- Seals a cast cover over the cable connectors in a welding robot's elbow against dust and spatter.
- Both faces are flat and machined. Datum: the elbow axis; x forward, z up, in mm.
- The cover's rim has corners at (−54, 112), (−38, 98), (70, 98), (94, 120), (94, 188), (68, 210), (−38, 210) and (−54, 194), rounded by 8. Its wall is 5 wide.
- A notch in the rim's lower edge, from x = 36 to 60 and 10 high, lets a motor's leads out. A rubber grommet 10.3 high fills it and stands on the gasket.
- Three M5 screws at (−41, 155), (76, 116) and (76, 194) pass through bosses about 21 across at the rim.
- The cover is drawn down until 0.8 mm is left between the faces.
- Connectors and leads fill the space inside the rim.
- Some grease may reach it. It must survive the cover being taken off for service.
- 400 a year.

With 0.8 mm left between the faces, a 1 mm sheet is squeezed by a fifth. That is enough to fill machined faces without asking much of only three screws. NBR stands the grease.

The outline follows the cover's rim, so the fitter can see that it lies right. The frame is 5 mm wide, the same as the cover's wall, and leaves the inside open for the connectors. It runs on unbroken under the notch, so that the grommet stands on rubber. Grommet and gasket together are squeezed there by 0.5 mm in 11.3, about 4%, so the seal is lighter than under the metal rim.

Round each screw the frame widens to a 20 mm disc with a 5.5 mm hole. The disc stays under the cover's boss, so the boss is supported at the same height as the rim and the cover doesn't tip as its screws are tightened. The discs also keep the loose gasket in place on its screws during fitting.

The part is flat and has one thickness, so a steel-rule die cuts the outline, the opening and the holes in one stroke.

The part in OpenSCAD (millimetres):

```openscad
// Elbow cover gasket, drawn flat from the elbow axis: x is forward, y is down (the brief's -z), and z is the thickness.

$fn = 96;

SIDE_SCREWS = [[-41, 155], [76, 116], [76, 194]];
GASKET_T = 1;
GASKET_LAND = 5;

SIDE_PLAN = [[-54, 112], [-38, 98], [70, 98], [94, 120], [94, 188], [68, 210], [-38, 210], [-54, 194]];
edge_r = 8;
bolt = 5;
bolt_clear = 5.5;

function up_arm(points) = [for (p = points) [p[0], -p[1]]];

screws = up_arm(SIDE_SCREWS);

// A polygon with its corners rounded, drawn in by inset.
module outline(points, radius, inset = 0) {
    offset(r = radius - inset)
        offset(delta = -radius)
            polygon(points);
}

module at_screws() {
    for (p = screws)
        translate(p)
            children();
}

module room() {
    difference() {
        outline(up_arm(SIDE_PLAN), edge_r, GASKET_LAND);
        at_screws() circle(r = 2 * bolt);
    }
}

linear_extrude(height = GASKET_T)
    difference() {
        outline(up_arm(SIDE_PLAN), edge_r);
        room();
        at_screws() circle(d = bolt_clear);
    }
```
